A benchtop centrifuge's control panel holds display, keys and knobs, keeps spills out and is wiped with ethanol; 3,000 a year. In mm across (x) and down its 47° slope from the deck's edge, it serves a 125×19 display (0, 30.5) in a 132×25 module, 7 mm knob bushes (±38, 64), a 20 mm key (97, 62), 14 mm keys (-94, 24), (-94, 42.5), (-75.5, 54), (-75.5, 72), (0, 53), (0, 71.5), (80.5, 42), (97, 23.5), and a board 9.5 mm behind the face with holes at (-78, 33), (-96, 66), (17, 63), (78, 24), (80, 68). Under a glued-on film, it fills a bay in the case, 245 mm wide at its foot and 240 mm at the deck, where the case's front is bowed to a radius of 820 mm and leans back 1°, stands before the plinth's ribs 188 mm below and 64 mm ahead of that edge, meets M4 threads in steel cheeks (x ±111, 4 mm ahead, 26 mm below), and closes against the deck's underside, 3 mm below the edge.

Twelve openings, five board mounts and two side fixings in one sloping part suit injection moulding. The panel is flame-retardant PC-ABS, 3 mm thick. It is drawn from the mould square to the slope, so openings, bosses and ears need no slides.

The key holes are 0.8 mm larger than the caps. Each knob bush sits in a 9.4 mm pocket, where an O-ring of 1.5 mm cord is squeezed into (9.4 - 7) / 2 = 1.2 mm and stops liquid. A recess 0.7 mm deep keeps the wall off the display's glass. Five bosses end 9.5 mm behind the face and take the board's tapping screws.

The ears are forks, open at their ends, so the panel slides square to its slope over the screws in the cheeks. Flanges reach 5 mm past its sides behind the case's wall and close the seams beside the upright front. If they ended there, about 20 mm below the bend, a 0.5 mm seam about 100 mm long would stay open on each side and let spills in. So they run on up the slope, 1.3 mm behind the case's wall, and carry 2 mm foam. A ledge under the deck carries foam for the top seam. If it stopped 2 mm short of each side, the corners would stay open, so it runs out to the flanges' outer edges. Out there it reaches only 5 mm behind the deck's edge: at the left the lid lock's wheel, 15.3 mm in radius, turns about an axis 16 mm behind and 19 mm below that edge, and clears the ledge's underside, 6.3 mm below the edge, by √(11² + 12.7²) - 15.3 = 1.5 mm. Between each of these ends and the panel's top edge the model leaves a notch, 1.1 mm deep and 2.4 mm long, that neither half of the mould can form; it must be filled, as it is along the rest of the ledge, before the mould is made.

A straight foam strip of 234 × 5 mm would close only the top seam. Its designer is asked for one U instead, cut from 2 mm sheet: 248 mm long and 5 mm wide, but 2.5 mm wide over the last 7 mm at each end, with two arms, 3.5 mm wide and 78 mm long, that fold down onto the flanges.

The model, in CadQuery:

```python
"""Front panel.

The finished part's origin is the deck's edge: x runs across, y up the slope, so that
the brief's distances down it are negative here, and z out of the face.
The case's form is first drawn upright, from the rotor's axis and the bench, with z up.
"""

import math
import cadquery as cq


def tan(angle):
    return math.tan(math.radians(angle))


def polar(radius, angle):
    return radius * math.cos(math.radians(angle)), radius * math.sin(math.radians(angle))


WIDTH, FRONT, REAR, HEIGHT = 295, -205, 275, 260
WALL, DRAFT, BOW = 3, 1, 820
SEAM = 40
DECK = 228
BROW, SLOPE = -138, 47  # where the sloping panel meets the deck, and its angle
PANEL_HALF = 122
PANEL_TOP = -2
SEAM_DRAFT = 0.8
LAP = 5
SEAL_Y, SEAL_Z, SEAL_SIZE = -133, 223.7, (234, 5, 2)  # foam closes the seam above the panel; beyond this length it is narrower
PANEL = cq.Plane((0, BROW, DECK), (1, 0, 0), (0, *polar(1, 90 + SLOPE)))
DISPLAY_AT, DISPLAY = (0, -30.5), (125, 19)
KNOBS = [(-38, -64), (38, -64)]
BLUE_KEYS = [(-94, -24), (-94, -42.5), (0, -53), (0, -71.5), (80.5, -42)]
WHITE_KEYS, OPEN_KEY, START_KEY = [(-75.5, -54), (-75.5, -72)], (97, -23.5), (97, -62)
KEYS = [*BLUE_KEYS, *WHITE_KEYS, OPEN_KEY, START_KEY]
KEY_D = 14
START_D = 20
KEY_PLAY = 0.8
BOARD_TOP = -9.5
DISPLAY_PLAY = 0.7
ORING = (7, 1.5)
BOARD_BOSSES = [(-78, -33), (-96, -66), (17, -63), (78, -24), (80, -68)]
LOCK = cq.Plane((0, -122, 209), (0, 1, 0), (1, 0, 0))
CHEEK_X = 111
EAR_T, PANEL_SCREW = 2, LOCK.toWorldCoords((-20, -7, CHEEK_X))  # the panel's ears are screwed to the cheeks from outside


def turned(*corners):
    """A section (radius, height) turned about z."""
    return cq.Workplane("XZ").polyline(corners).close().revolve(360, (0, 0, 0), (0, 1, 0))


def bowed(x, inset):
    """The point at x on the case's bowed front."""
    return x, FRONT + BOW - math.sqrt((BOW - inset) ** 2 - x ** 2)


def hull(inset, radius):
    """The case's outer form above the plinth; with an inset, the room inside it."""
    half = WIDTH / 2 - inset
    above = cq.Workplane(PANEL).workplane(offset=-inset).rect(400, 400).extrude(200)
    return (
        cq.Workplane("XY", origin=(0, 0, SEAM))
        .moveTo(*bowed(-half, inset))
        .threePointArc(bowed(0, inset), bowed(half, inset))
        .lineTo(half, REAR - inset)
        .lineTo(-half, REAR - inset)
        .close()
        .extrude(HEIGHT - inset - SEAM, taper=DRAFT)
        .cut(above)
        .edges(cq.selectors.NearestToPointSelector((0, FRONT, 160)))
        .fillet(radius)
    )


def panel_bay(gap=0):
    """The room that the front panel takes out of the case, with a gap beside and above it."""
    half = [PANEL_HALF + gap - (z - SEAM) * tan(SEAM_DRAFT) for z in (0, HEIGHT)]
    above = cq.Workplane(PANEL).center(0, PANEL_TOP + gap + 200).rect(400, 400).extrude(200, both=True)
    return (
        cq.Workplane("XZ", origin=(0, BROW + 8, 0))
        .polyline([(-half[0], 0), (half[0], 0), (half[1], HEIGHT), (-half[1], HEIGHT)])
        .close()
        .extrude(100)
        .cut(above)
    )


def panel_laps():
    """Flanges beside the front panel, which lie behind the housing's wall."""
    x0, x1, x2 = PANEL_HALF - LAP, PANEL_HALF + 0.15, PANEL_HALF + LAP
    outer, lap, inner = WALL - 1, WALL + 0.2, WALL + 1.5
    section = (
        cq.Workplane("XY", origin=(0, 0, SEAM))
        .moveTo(*bowed(x0, outer))
        .threePointArc(bowed((x0 + x1) / 2, outer), bowed(x1, outer))
        .lineTo(*bowed(x1, lap))
        .threePointArc(bowed((x1 + x2) / 2, lap), bowed(x2, lap))
        .lineTo(*bowed(x2, inner))
        .threePointArc(bowed((x0 + x2) / 2, inner), bowed(x0, inner))
        .close()
    )
    flange = cq.Solid.extrudeLinear(
        cq.Face.makeFromWires(section.val()),
        cq.Vector(-tan(SEAM_DRAFT), tan(DRAFT), 1) * 135,
    )
    above = cq.Workplane(PANEL).workplane(offset=-WALL - 1.3).rect(400, 400).extrude(100)

    # up the slope they leave 1.3 for foam, and end in the ledge's ends, which clear the lock's wheel
    run, rise = polar(110, SLOPE)
    slope = (
        cq.Workplane("YZ", origin=(SEAL_SIZE[0] / 2, 0, 0))
        .polyline([
            (BROW + 2.3 - run, SEAL_Z - 2 - rise),
            (BROW + 2.3, SEAL_Z - 2),
            (BROW + 5, SEAL_Z - 2),
            (BROW + 5, SEAL_Z),
            (FRONT, SEAL_Z),
        ])
        .close()
        .extrude(2 * LAP)
    )
    beside = slope.intersect(hull(WALL + 0.8, 1)).intersect(panel_bay(LAP))
    root = slope.intersect(hull(WALL - 0.5, 1)).intersect(panel_bay(0.15))  # joins them to the panel's wall
    laps = cq.Workplane(obj=flange).union(beside).cut(above).union(root).mirror("YZ", union=True)

    # and a ledge under the deck, which carries the seal
    edge, end = PANEL.toWorldCoords((0, PANEL_TOP, -WALL)), SEAL_Y + SEAL_SIZE[1] / 2 + 0.5
    ledge = (
        cq.Workplane("YZ")
        .polyline([
            (edge.y, edge.z),
            (edge.y + 1.3, SEAL_Z),
            (end, SEAL_Z),
            (end + 2.1, SEAL_Z - 2),
            (edge.y - 4, SEAL_Z - 2),
        ])
        .close()
        .extrude(SEAL_SIZE[0] / 2, both=True)
    )
    return laps.union(ledge)


def panel_ear():
    """A fork that slides over its screw."""
    screw = PANEL.toLocalCoords(PANEL_SCREW)
    y, z = screw.y, screw.z
    side = (
        cq.Workplane("XZ")
        .polyline([
            (CHEEK_X - 0.06, 0),
            (CHEEK_X + EAR_T + 0.16, 0),
            (CHEEK_X + EAR_T - 0.05, -21),
            (CHEEK_X + 0.15, -21),
        ])
        .close()
        .extrude(WIDTH, both=True)
    )
    return (
        cq.Workplane("YZ")
        .polyline([
            (y - 6.3, 1 - WALL),
            (y - 6, z - 3.7),
            (y - 2.3, z - 3.7),
            (y - 2.2, z + 2.2),
            (y + 2.2, z + 2.2),
            (y + 2.3, z - 3.7),
            (y + 6, z - 3.7),
            (y + 6.3, 1 - WALL),
        ])
        .close()
        .extrude(WIDTH)
        .edges("|X")
        .edges(cq.selectors.BoxSelector((0, y - 3, z + 1), (WIDTH, y + 3, z + 3)))
        .fillet(2)
        .intersect(side)
    )


upright = hull(0, 2.5).cut(hull(WALL, 1)).intersect(panel_bay()).union(panel_laps())
ear = panel_ear()
panel = cq.Workplane(obj=PANEL.toLocalCoords(upright.val())).union(ear).union(ear.mirror("YZ"))

shaft_holes = cq.Workplane("XY").pushPoints(KNOBS).circle(ORING[0] / 2 + 0.2).extrude(-WALL)
window = cq.Workplane("XY").center(*DISPLAY_AT).rect(*DISPLAY).extrude(-WALL).edges("|Z").fillet(0.8)
key_holes = cq.Workplane("XY").pushPoints(KEYS[:-1]).circle((KEY_D + KEY_PLAY) / 2).extrude(-WALL)
start_hole = cq.Workplane("XY").center(*START_KEY).circle((START_D + KEY_PLAY) / 2).extrude(-WALL)
panel = panel.cut(shaft_holes).cut(window).cut(key_holes).cut(start_hole)

# leaves the display's glass free
panel = panel.cut(
    cq.Workplane("XY", origin=(*DISPLAY_AT, -WALL))
    .rect(DISPLAY[0] + 8.5, DISPLAY[1] + 7.5)
    .extrude(DISPLAY_PLAY)
)

# for the O-rings round the encoders' bushes
panel = panel.cut(cq.Workplane("XY").pushPoints(KNOBS).circle(ORING[0] / 2 + 0.8 * ORING[1]).extrude(-2))

boss = turned((0, -2), (3.2, -2), (3, BOARD_TOP), (0, BOARD_TOP))  # for 2.9 tapping screws
bore = turned((0, -2.2), (1.15, -2.2), (1.22, BOARD_TOP), (0, BOARD_TOP))
for x, y in BOARD_BOSSES:
    panel = panel.union(boss.translate((x, y, 0))).cut(bore.translate((x, y, 0)))

result = panel
```
